A robot vacuum charges through two metal pads in its rear rim. This part fills a notch in that rim and carries the pads. Datum: robot centre, y rearward, z up from the floor, mm.

- Notch: 104.5 wide, cut in to radius 143.3, where the shell's deck (z 70 to 72) ends. Continue the rim: outer radius 156.9, top edge at z 76, sloping inward to z 72 at radius 146. The top plate ends at radius 143.
- Shell posts for 2.2 mm screws from below: x ±43, y 130, underside z 70.
- Pads: brass angles, 12 wide, 0.4 thick, bent to an inside radius of 0.4, at x ±30. Upright faces at y 154.75, up to z 75; feet point forward, with a screw hole at y 146.5. Screw heads are 1.8 high.
- Each pad is pressed with 1.1 N at z 70.
- An infrared receiver (940 nm) at x 0, y 141, z 65 to 70 looks rearward through this part.
- The dust bin slides out underneath, up to z 62.5.
- 100,000 a year.

The receiver settles the material: the part is injection moulded in PC whose black dye passes infrared, so the rim needs no separate window. The wall in front of the receiver is 2 mm.

The lower edge lies at z 65. A pad foot and its screw head take 2.2 mm below that and end at z 62.8, just above the passing bin.

The round wall falls back by about 3 mm across a 15 mm seat, so each pad gets a flat seat, about 0.2 mm behind the metal. The seat backs the pad when the dock presses. The gap alone does not clear the pad's bend: a square lower edge would stand 0.06 mm into it, so the seat's lower edge has a chamfer of 0.3 mm. Left solid, the wall behind the seat would run from 1.1 mm at the end toward the middle to 3.9 mm at the far end, where it would sink. So the thick end is cored from below, up to z 74, which leaves 2 mm behind the seat and 2 mm at its far end. The end toward the middle stays at 1.1 mm, and at 0.8 mm where the chamfer meets the lower edge. Bosses with 1.8 mm pilot holes open downward for the pad screws.

Two ears, 2 mm thick, reach forward under the shell's posts. Their screws come from below and stay out of sight. The inner edge is cut at radius 143.5, 0.5 mm clear of the top plate and 0.2 mm clear of the shell's deck.

The model, in CadQuery:

```python
"""Contact carrier."""

import math
import cadquery as cq

WALL = 2
DRAFT = 0.6
LEAN = 0.7  # draft of the robot's outer wall
SMALL, LARGE = 2.2, 2.9  # thread-forming screws
PILOT = {SMALL: 1.8, LARGE: 2.3}
CLEAR = {SMALL: 2.6, LARGE: 3.3}
BOSS = {SMALL: 4.8, LARGE: 6.2}
RADIUS = 157.5
DECK = 72
CEILING = DECK - WALL
RIM = 76
PLATE_R = 143
INSET_HALF, INSET_Z = 52, 65  # black inset in the rear rim
BUMPER_Z = 17
PAD_X = 30
PAD_W = 12
PAD_T = 0.4
PAD_Y = 154.75
PAD_SCREW_Y = 146.5
PAD_SEAT = PAD_Y - PAD_T - 0.15  # just behind the pad
CARRIER_SCREW = (43, 130)


def tan(angle):
    return math.tan(math.radians(angle))


def both(*points):
    """The points and their mirror images across the middle."""
    return [(side * p[0], *p[1:]) for side in (1, -1) for p in points]


def turned(profile):
    """A section of (r, z), revolved about the robot's upright axis."""
    return cq.Workplane("XZ").polyline(profile).close().revolve(360, (0, 0, 0), (0, 1, 0))


def pad_blocks(half, y0, y1, z0, z1, draft=DRAFT):
    """A block at each pad, drawn from z0 to z1 and narrowing on the way."""
    return (
        cq.Workplane("XY", origin=(0, 0, z0))
        .pushPoints(both((PAD_X, (y0 + y1) / 2)))
        .rect(2 * half, y1 - y0)
        .extrude(z1 - z0, taper=draft)
    )


def holes(points, d, z0, z1):
    return cq.Workplane("XY", origin=(0, 0, z0)).pushPoints(points).circle(d / 2).extrude(z1 - z0)


def skin(z):
    """The robot's outer radius at a height."""
    return RADIUS - (z - BUMPER_Z) * tan(LEAN)


def band(inner, outer, z0, z1):
    """A ring between two distances from the robot's outer wall."""
    return turned([(skin(z0) + inner, z0), (skin(z0) + outer, z0), (skin(z1) + outer, z1), (skin(z1) + inner, z1)])


def rim_section(bottom):
    """The rear wall and its rim, which slopes down to the deck."""
    inner = PLATE_R + 0.5
    points = [
        (inner, DECK),
        (146, DECK),
        (154, RIM),
        (skin(RIM), RIM),
        (skin(bottom), bottom),
        (skin(bottom) - WALL, bottom),
        (skin(RIM - WALL) - WALL, RIM - WALL),
        (154.3, RIM - WALL),
        (146.5, CEILING),
        (inner, CEILING),
    ]
    return (
        cq.Sketch()
        .polygon(points + points[:1])
        .vertices(cq.selectors.NearestToPointSelector((154, RIM, 0)))
        .fillet(2)
        .reset()
        .vertices(cq.selectors.NearestToPointSelector((skin(RIM), RIM, 0)))
        .fillet(0.8)
        .reset()
    )


under_rim = turned([(120, INSET_Z), (154, INSET_Z), (154, RIM - 1), (146, DECK - 1), (145, CEILING), (120, CEILING)])

inset = (
    cq.Workplane("XY", origin=(0, 135, INSET_Z))
    .rect(2 * INSET_HALF, 70)
    .extrude(RIM + 1 - INSET_Z, taper=DRAFT)
)
carrier = (
    cq.Workplane("XZ")
    .placeSketch(rim_section(INSET_Z))
    .revolve(360, (0, 0, 0), (0, 1, 0))
    .intersect(inset)
)

# ears, seats and bosses of the pads
ears = (
    cq.Workplane("XY", origin=(0, 0, RIM))
    .pushPoints(both((CARRIER_SCREW[0], CARRIER_SCREW[1] + 3.5)))
    .slot2D(15, 8, 90)
    .extrude(CEILING - WALL - RIM, taper=DRAFT)
    .intersect(under_rim)
)
seats = pad_blocks(PAD_W / 2 + 1.5, 148, PAD_SEAT, INSET_Z, RIM - 0.6).intersect(band(-1, 5, INSET_Z, RIM))
carrier = carrier.union(ears).union(seats)

carrier = carrier.cut(pad_blocks(PAD_W / 2 + 0.4, PAD_SEAT - 0.15, 170, RIM + 1, INSET_Z))
# chamfer that clears the pad's bend
carrier = carrier.cut(pad_blocks(PAD_W / 2 + 0.4, PAD_SEAT - 0.3, 170, INSET_Z, INSET_Z + 0.3, 45))

core = PAD_W / 2 + 1.5 - WALL  # hollows the seat's thick end from below
carrier = carrier.cut(
    pad_blocks(core, 148, PAD_SEAT - WALL, INSET_Z, RIM - WALL).intersect(band(-WALL - 0.2, 5, INSET_Z, RIM))
)

bosses = (
    cq.Workplane("XY", origin=(0, 0, RIM))
    .pushPoints(both((PAD_X, PAD_SCREW_Y)))
    .circle(BOSS[SMALL] / 2)
    .extrude(INSET_Z - RIM, taper=DRAFT)
    .intersect(under_rim)
)
carrier = carrier.union(bosses)

carrier = carrier.cut(holes(both((PAD_X, PAD_SCREW_Y)), PILOT[SMALL], INSET_Z, DECK - 0.4))
carrier = carrier.cut(holes(both(CARRIER_SCREW), CLEAR[SMALL], CEILING - WALL, CEILING))

result = carrier
```
